We need the upper backbone of a two-seat multicopter's welded steel frame, five a year. It runs along the centreline from the nose to the cabin roof. The datum is on the floor at mid-aircraft, with y aft and z up, in mm.

In front it continues an upright 40 mm tube that ends at y -2470, z 702. At the back it meets a 40 mm roof tube running across at y 840, z 1335, and a 30 mm post that comes up under that tube. Braces land on it at y -1550, -1515, -885, -840 and about 130, and two level chords at y -2467, z 805. The two seats stand 285 mm to either side of the centreline; an average adult's head reaches about z 1360 there, between y 200 and 470. Stay below z 1450.

With the front rotors at full thrust it is squeezed by 4.2 kN. Hard landings shake it. It lives outdoors.

One continuous tube avoids joints along the most loaded line of the roof. I take 42CrMo4, 40 mm across with a 1.2 mm wall, so that the front end butts squarely on its neighbour.

The wall section is 146 mm², so 4.2 kN gives 29 MPa in the straights. The bend at y -1400 stands 32 mm off the line between the braces at y -1550 and -885, which adds 98 MPa at most. That makes 127 MPa, where the steel yields at 650 or more. The longest free length, about 0.98 m behind the nose, would buckle only at some 58 kN. The rest is reserve for landings.

The tube rises at the nose, slopes up at 20 degrees to z 1234, climbs gently to z 1362 between the heads, which it clears by some 185 mm a side, and drops slightly to the roof tube. All three bends lie in one plane and have the same 110 mm radius, so the bender needs one former and no twist between bends. The rear end is notched for both the roof tube and the post, 0.25 mm a side wider than they are, and welded. The post's notch ends at the tube's axis, so that it cuts the underside only. Run on through the top of the tube, where no post stands, it would leave a bite 21 mm wide, up to 5.5 mm off the roof tube, too wide to weld and open to rain. 42CrMo4 hardens beside a weld and can crack there, so each joint must be preheated to about 250 °C and tempered afterwards. Paint keeps off rust.

The part in build123d (millimetres):

```python
"""Spine, drawn from the middle of its front end: x aft, y to the right, z up."""

from collections import namedtuple
from functools import cache
from build123d import *

BAY_X, BAY_Y, MID_Z = 760, 1655, 710  # a lift axis, and the plane between its two rotors
HOOP_HALF, HOOP_HIGH, HOOP_FLAT, HOOP_CORNER = 815, 220, 420, 160
BULK_Y, END_Y = BAY_Y - HOOP_HALF, BAY_Y + HOOP_HALF
KEEL_Z, WAIST_Z, SILL_Z, ROOF_Z = 320, 575, 800, 1335
SIDE_X, BEAM_Y, CROSS_Y = 595, 270, 1515
CHORD_HALF, BEND_R = 95, 110
KEEL_BRACE = [(500, BULK_Y, WAIST_Z), (0, 1130, KEEL_Z)]
ROOT_GAP, BED = 0.25, 0.2  # the notcher is so much wider a side than the tube, which beds into its notch
T40 = (40, 1.2)
T40_LIGHT = (40, 1)
T35 = (35, 1)
T30 = (30, 1)
T25 = (25, 1)
T20 = (20, 1)
T40_STOUT, T35_STOUT, T25_STOUT = (40, 2), (35, 1.5), (25, 1.5)  # where harness, bridle and legs bear
T35_LIGHT, T30_LIGHT, T25_LIGHT, T20_LIGHT, T16_LIGHT = (35, 0.8), (30, 0.8), (25, 0.8), (20, 0.8), (16, 0.8)  # braces that stay under half their yield at full thrust
BEAM = (40, 40, 1.5)
CAGE = (20, 20, 1)
CAGE_HIGH = 455
FLOOR_RAIL_Y = -530
BRIDGE_LONG = 136
BRIDGE_LAP = 18
LEG_X = 550
LEG_BUSH_D = 25
X = Vector(1, 0, 0)
ONE, SIDES, ENDS = [(1, 1)], [(1, 1), (-1, 1)], [(1, -1), (-1, 1)]
CORNERS = [(1, -1), (-1, -1), (1, 1), (-1, 1)]


def rods(spots, diameter, start, end, plane=Plane.XY, mode=Mode.ADD):
    add([Solid.make_cylinder(diameter / 2, end - start, Plane(plane.from_local_coords((*spot, start)), plane.x_dir, plane.z_dir)) for spot in spots], mode=mode)


def holes(spots, diameter, start, end, plane=Plane.XY):
    rods(spots, diameter, start, end, plane, Mode.SUBTRACT)


def between(a, b, **where):
    """The point of the line a-b that has the given x, y or z."""
    (axis, value), a, b = *where.items(), Vector(a), Vector(b)
    k = "xyz".index(axis)
    return a + (b - a) * ((value - tuple(a)[k]) / tuple(b - a)[k])


def mirrored(point, sx, sy=1):
    x, y, z = point
    return Vector(sx * x, sy * y, z)


CENTRE = [(0, 0)]


def on_hoop(along, up):
    return Vector(BAY_X, BAY_Y + along, MID_Z + up)


KEEL = [(0, BEAM_Y + BEAM[0] / 2, KEEL_Z), (0, 1290, KEEL_Z), (0, END_Y, MID_Z - HOOP_CORNER)]
SPINE = [(0, -END_Y, 702), (0, -END_Y, 840), (0, -1400, 1234), (0, 230, 1362), (0, BULK_Y, ROOF_Z)]
CROSS_BAR = [(s * BAY_X, BULK_Y, SILL_Z) for s in (-1, 1)]
ROLL_HOOP = [(690, BULK_Y, SILL_Z), (420, BULK_Y, ROOF_Z)]
HALF_HOOP = [(BRIDGE_LONG / 2 - BRIDGE_LAP, HOOP_HIGH), (HOOP_FLAT, HOOP_HIGH), (HOOP_HALF, HOOP_CORNER)]
HALF_HOOP += [(u, -w) for u, w in reversed(HALF_HOOP)]
HOOP_NODE = between(on_hoop(*HALF_HOOP[1]), on_hoop(*HALF_HOOP[2]), y=2350)
FRONT_DIAGONAL = [mirrored(HOOP_NODE, 1, -1), between(*SPINE[2:4], y=-885)]
FRONT_NODE = between(*FRONT_DIAGONAL, y=-CROSS_Y)
DASH_STRUT = [(230, -BULK_Y, SILL_Z), between(*SPINE[2:4], y=-BULK_Y)]
TAIL_DIAGONAL = [(330, BULK_Y, ROOF_Z), (0, END_Y, 865)]
REAR_NODE, ROOF_NODE = between(*TAIL_DIAGONAL, y=CROSS_Y), between(*TAIL_DIAGONAL, y=1300)
CORNER_BRACE = [between(*TAIL_DIAGONAL, y=1575), HOOP_NODE]
TAIL_TOP = 900
Tube = namedtuple("Tube", "family size points signs meets")
TUBES = {}


def member(name, size, points, signs, *meets, handed=False):
    """Enters a tube with the tubes that its ends are notched to. The mirror image of a handed one is a piece of its own."""
    alike = [s for s in signs if s[0] * s[1] == signs[0][0] * signs[0][1]]
    hands = {" left": alike, " right": [s for s in signs if s not in alike]} if handed else {"": signs}
    for hand, own in hands.items():
        TUBES[name + hand] = Tube(name, size, points, own, meets)


member("Middle keel", T40_LIGHT, [(0, s * (BEAM_Y - BEAM[0] / 2), KEEL_Z) for s in (-1, 1)], ONE)
member("Front keel", T40, [*(mirrored(p, 1, -1) for p in KEEL), SPINE[0]], ONE)
member("Rear keel", T40, [*KEEL, (0, END_Y, TAIL_TOP)], ONE)
member("Half hoop", T40, [on_hoop(u, w) for u, w in HALF_HOOP], CORNERS)
member("Cross bar", T40, CROSS_BAR, ENDS[:1], "Half hoop")
member("Rear cross bar", T40_STOUT, CROSS_BAR, ENDS[1:], "Half hoop")  # the shoulder straps are wrapped round it
member("Waist bar", T35, [(-BAY_X, BULK_Y + 25, WAIST_Z), (-640, BULK_Y, WAIST_Z), (640, BULK_Y, WAIST_Z), (BAY_X, BULK_Y + 25, WAIST_Z)], ENDS, "Half hoop")
member("Sill rail", T35, [(SIDE_X, s * BULK_Y, SILL_Z) for s in (-1, 1)], SIDES, "Cross bar", "Rear cross bar")
member("Waist rail", T35_STOUT, [(SIDE_X, s * BULK_Y, WAIST_Z) for s in (-1, 1)], SIDES, "Waist bar")
member("Side brace", T25, [(SIDE_X, BEAM_Y, WAIST_Z), (SIDE_X, 130, SILL_Z)], CORNERS, "Sill rail", "Waist rail")
member("End brace", T25_STOUT, [(SIDE_X, 590, WAIST_Z), (SIDE_X, 750, SILL_Z)], CORNERS, "Sill rail", "Waist rail")
member("Roll hoop", T40, [*ROLL_HOOP, *(mirrored(p, -1) for p in reversed(ROLL_HOOP))], ONE, "Rear cross bar")
member("Parachute post", T30, [(0, BULK_Y, SILL_Z), (0, BULK_Y, ROOF_Z)], ONE, "Rear cross bar", "Roll hoop")
member("Spine", T40, SPINE, ONE, "Roll hoop", "Parachute post")
member("Bay post", T20_LIGHT, [mirrored(between(*KEEL[1:], y=1550), 1, -1), between(*SPINE[1:3], y=-1550)], ONE, "Front keel", "Spine")
member("Floor prop", T20, [(0, FLOOR_RAIL_Y, z) for z in (KEEL_Z, CAGE_HIGH - CAGE[1] / 2)], ONE, "Front keel")
member("Keel brace", T25_LIGHT, KEEL_BRACE, CORNERS, "Waist bar", "Front keel", "Rear keel", handed=True)
member("Lower arm", T35, [between(*KEEL[1:], y=CROSS_Y), (BAY_X, CROSS_Y, MID_Z - HOOP_HIGH)], CORNERS, "Front keel", "Rear keel", "Half hoop", handed=True)
member("Dash strut", T30_LIGHT, DASH_STRUT, SIDES, "Cross bar", "Spine", "Dash strut left", handed=True)
member("Roof brace", T25_LIGHT, [between(*DASH_STRUT, z=1050), between(*SPINE[2:4], y=130)], SIDES, "Dash strut", "Spine", "Roof brace left", handed=True)
member("Roof diagonal", T30, [between(*ROLL_HOOP, z=1250), between(*SPINE[2:4], y=125)], SIDES, "Roll hoop", "Spine", handed=True)
member("Front diagonal", T35_LIGHT, FRONT_DIAGONAL, SIDES, "Half hoop", "Spine", handed=True)
member("Front tie", T30_LIGHT, [between(*SPINE[1:3], y=-CROSS_Y), FRONT_NODE], SIDES, "Spine", "Front diagonal", handed=True)
member("Front arm", T30_LIGHT, [FRONT_NODE, (BAY_X, -CROSS_Y, MID_Z + HOOP_HIGH)], SIDES, "Front diagonal", "Half hoop", handed=True)
member("Tail diagonal", T35_LIGHT, TAIL_DIAGONAL, SIDES, "Roll hoop", "Rear keel", "Tail diagonal left", handed=True)
member("Rear tie", T30_LIGHT, [mirrored(REAR_NODE, -1), REAR_NODE], ONE, "Tail diagonal")
member("Roof tie", T30_LIGHT, [mirrored(ROOF_NODE, -1), ROOF_NODE], ONE, "Tail diagonal")
member("Rear strut", T30_LIGHT, [(515, BULK_Y, SILL_Z), (15, ROOF_NODE.Y, ROOF_NODE.Z)], SIDES, "Rear cross bar", "Roof tie")
member("Rear arm", T30_LIGHT, [REAR_NODE, (BAY_X, CROSS_Y, MID_Z + HOOP_HIGH)], SIDES, "Tail diagonal", "Half hoop", handed=True)
member("Corner brace", T30_LIGHT, CORNER_BRACE, SIDES, "Tail diagonal", "Half hoop", handed=True)
UPPER_CHORD, LOWER_CHORD = ([(x, END_Y - 3, MID_Z + s * CHORD_HALF) for x in (0, BAY_X)] for s in (1, -1))
member("Nose chord", T20_LIGHT, UPPER_CHORD, CORNERS[:2], "Spine", "Half hoop", handed=True)
member("Tail chord", T20_LIGHT, UPPER_CHORD, CORNERS[2:], "Rear keel", "Half hoop", handed=True)
member("Lower chord", T20_LIGHT, LOWER_CHORD, CORNERS, "Front keel", "Rear keel", "Half hoop", handed=True)
member("Truss web", T16_LIGHT, [between(*LOWER_CHORD, x=45), between(*UPPER_CHORD, x=BAY_X / 2 - 15)], CORNERS, "Nose chord", "Tail chord", "Lower chord")
TWICE = {"Half hoop": lambda p: (p.X, 2 * BAY_Y - p.Y, p.Z), "Truss web": lambda p: (BAY_X - p.X, p.Y, p.Z)}


def images(name, points):
    """The points as they lie on each copy of a tube."""
    sets = [points, [TWICE[name](Vector(p)) for p in points]] if name in TWICE else [points]
    return [[mirrored(p, *sign) for p in own] for sign in TUBES[name].signs for own in sets]


def centre_line(points, radius=BEND_R):
    with BuildLine() as path:
        FilletPolyline(points, radius=radius) if len(points) > 2 else Line(*points)
    return path.wire()


@cache
def runs(name):
    return [(points, centre_line(points)) for points in images(name, TUBES[name].points)]


def hosts(name, end, inner):
    """The tubes that an end meets: copy, a point on the notch's axis, its direction there, its diameter."""
    for other, tube in TUBES.items():
        if other != name and {other, tube.family} & set(TUBES[name].meets):
            for number, (_, path) in enumerate(runs(other), 1):
                edge = path.edges().sort_by_distance(end)[0]
                spot = edge.closest_points(end)[0]
                if (spot - end).length < 30:
                    way = edge.tangent_at(spot)
                    bed = (edge.arc_center - spot).normalized() * ROOT_GAP if edge.geom_type == GeomType.CIRCLE else way.cross(end - inner).cross(way).normalized() * BED
                    yield f"{other}-{number}", spot + bed, way, tube.size[0]


@cache
def tube_planes(name):
    """Each copy's place: z along the first straight, x toward the first bend or along the first notch."""
    tube = TUBES[name]
    first = runs(name)[0][0]
    side = first[2] - first[1] if len(first) > 2 else next((way for _, _, way, _ in hosts(name, *first[:2])), X)
    start, planes = Vector(tube.points[0]), []
    for a, b, c in images(name, [start, tube.points[1], start + mirrored(side, *tube.signs[0])]):
        way = (b - a).normalized()
        planes.append(Plane(a, x_dir=(c - a) - way * (c - a).dot(way), z_dir=way))
    return planes


def tube_points(name):
    return [tube_planes(name)[0].to_local_coords(p) for p in runs(name)[0][0]]


def notches(name):
    """The notcher's cuts in the tube's own coordinates: start, direction, diameter, depth."""
    plane, points, cuts = tube_planes(name)[0], runs(name)[0][0], []
    for end, inner in ((points[0], points[1]), (points[-1], points[-2])):
        for host, spot, way, diameter in hosts(name, end, inner):
            reach = (diameter + TUBES[name].size[0]) / 2 / way.cross((end - inner).normalized()).length + 2
            a, b = sorted((plane.to_local_coords(spot + way * s * reach) for s in (-1, 1)), key=lambda p: p.Z)  # from below
            depth = reach if host == "Parachute post-1" else 2 * reach  # no post stands over the spine's axis, so its notch ends there
            cuts.append((a, (b - a).normalized(), diameter + 2 * ROOT_GAP, depth))
    if name in ("Cross bar", "Rear cross bar", "Waist bar"):
        for x in (-LEG_X, LEG_X):
            a, b = (plane.to_local_coords(Vector(x, s * 25 + TUBES[name].signs[0][1] * BULK_Y, points[0].Z)) for s in (-1, 1))
            cuts.append((a, (b - a).normalized(), LEG_BUSH_D, 50))
    return cuts


def tube(size, points, cuts=(), radius=BEND_R):
    path = centre_line(points, radius)
    with BuildPart() as part:
        with BuildSketch(Plane(points[0], z_dir=Vector(points[1]) - Vector(points[0]))):
            Circle(size[0] / 2)
            Circle(size[0] / 2 - size[1], mode=Mode.SUBTRACT)
        sweep(path=path)
        for start, way, diameter, depth in cuts:
            holes(CENTRE, diameter, 0, depth, Plane(start, z_dir=way))
    return part.part


name = "Spine"

result = tube(TUBES[name].size, tube_points(name), notches(name))
```
